I'd like one stud to do two jobs in a breaker's safety shutter. Four of them sit on a fixed 3 mm laminate mask and guide two sliding blades, each 2 mm thick with slots 8.2 wide, stacked on the mask's face. The blades slide 37 mm, and a stud ends their travel. Two more sit on 3 mm steel brackets, and each carries a lever 4 mm thick with an 8 mm bore, which swings 15 degrees.

Mask and bracket both have 6 mm holes. Measured from the face away from the moving pieces, these start at 3. Behind the mask, the rims of the terminal blocks' shrouds stand 1 mm off, in line with its four studs. Everything must move freely without grease and stay on.

Loads are small: 24 N from the shutter's spring, which the lever turns into about 40 N on its stud. Six per breaker, 3,600 a year.

Two blades and one lever happen to need the same length: 2 x 2 mm or 4 mm. A running part 4.6 long leaves 0.6 of end play in either place, so one stud does serve both.

Its running diameter is 7.9. That gives 0.1 in the lever's bore and 0.3 in the blades' slots, enough to slide dry. A head 15 across and 1.5 thick covers the 8.2 slots well on both sides, so a blade can't climb over it.

The foot is a 6 mm spigot through the 3 mm mask or bracket, spun over to a head of 8.5. That head is 0.8 high and clears the shrouds by 0.2, so it must not come out higher. The step from 7.9 to 6 seats on the plate and sets the running length. The steel bracket takes any usual riveting force; on the mask the step has only 21 mm² of laminate under it, which too much force crushes or cracks, so set the force on a scrap piece of mask first. Forty newtons are nothing to S355 at this size; handling and wear decide here. It is turned from bar and zinc plated.

The model, in build123d:

```python
"""Shutter stud. Guides the two blades on the mask, or carries a lever on its bracket."""

import math
from build123d import *

UP = (0, 0, 1)
O = (0, 0)


def polar(centre, radius, angle):
    return centre[0] + radius * math.cos(math.radians(angle)), centre[1] + radius * math.sin(math.radians(angle))


def heading(a, b):
    return math.degrees(math.atan2(b[1] - a[1], b[0] - a[0]))


PLAY = 0.06
END_PLAY = 0.2
MASK_T = 3
SHUTTER_T = 2
SHUTTER_STUD_D = 8
SHUTTER_SPIGOT_D = 6


def discs(diameter, points=(O,)):
    with BuildSketch() as sketch:
        with Locations(*points):
            Circle(diameter / 2)
    return sketch.sketch


def turn_at(a, b, c):
    return (heading(b, c) - heading(a, b) + 180) % 360 - 180


def outline(*corners):
    """A face through corners (u, v), or (u, v, radius) where one is rounded."""
    runs = []
    for k, corner in enumerate(corners):
        before, after = corners[k - 1], corners[(k + 1) % len(corners)]
        if len(corner) == 2:
            runs.append([corner])
            continue
        turn, way, radius = turn_at(before, corner, after), heading(before, corner), corner[2]
        square = math.copysign(90, turn)
        centre = polar(polar(corner, -radius * math.tan(math.radians(abs(turn) / 2)), way), radius, way + square)
        runs.append([polar(centre, radius, way - square + turn * share) for share in (0, 0.5, 1)])
    with BuildSketch() as sketch:
        with BuildLine():
            for k, run in enumerate(runs):
                if math.dist(runs[k - 1][-1], run[0]) > 1e-6:
                    Line(runs[k - 1][-1], run[0])
                if len(run) == 3:
                    ThreePointArc(*run)
        make_face()
    return sketch.sketch


def sketch_plane(axis, at):
    """Sketches across x are drawn in (y, z), across y in (x, z), across z in (x, y)."""
    return {"x": Plane.YZ.offset(at), "y": Plane.XZ.offset(-at), "z": Plane.XY.offset(at)}[axis]


def pad(sketch, axis, start, end, draft=0, mode=Mode.ADD):
    """Extrudes a sketch along an axis into the part being built; with draft it narrows toward the end."""
    with BuildPart() as feature:
        extrude(sketch, amount=abs(end - start), dir=UP, taper=draft)
    forward = (end > start) != (axis == "y")
    add(sketch_plane(axis, start) * (feature.part if forward else feature.part.mirror(Plane.XY)), mode=mode)


def turned(start, *steps, bore=0, lead=0.4):
    """A round piece along z from start, in steps (diameter, up to z), with a lead-in at both ends."""
    points, z = [], start
    for diameter, to in steps:
        points += [(diameter / 2, z), (diameter / 2, to)]
        z = to
    if lead:
        first, last = points[0][0], points[-1][0]
        points = [(first - lead, start), (first, start + lead), *points[1:-1], (last, z - lead), (last - lead, z)]
    with BuildPart() as piece:
        revolve(Plane.XZ * outline((bore / 2, start), *points, (bore / 2, z)), Axis.Z)
    return piece.part


def rivet_end(d, head, high, as_set):
    """The end of a shank below z = 0: spun over to a head, or, before that, as long as the head's metal takes."""
    pad(discs(head if as_set else d), "z", 0, -high if as_set else -round(high * (head / d) ** 2, 1))


as_set = True

shoulder = MASK_T + 2 * SHUTTER_T + 3 * END_PLAY
with BuildPart() as piece:
    add(turned(0, (SHUTTER_SPIGOT_D - PLAY, MASK_T), (SHUTTER_STUD_D - 0.1, shoulder), (15, shoulder + 1.5), lead=0))
    rivet_end(SHUTTER_SPIGOT_D - PLAY, 8.5, 0.8, as_set)

result = piece.part
```
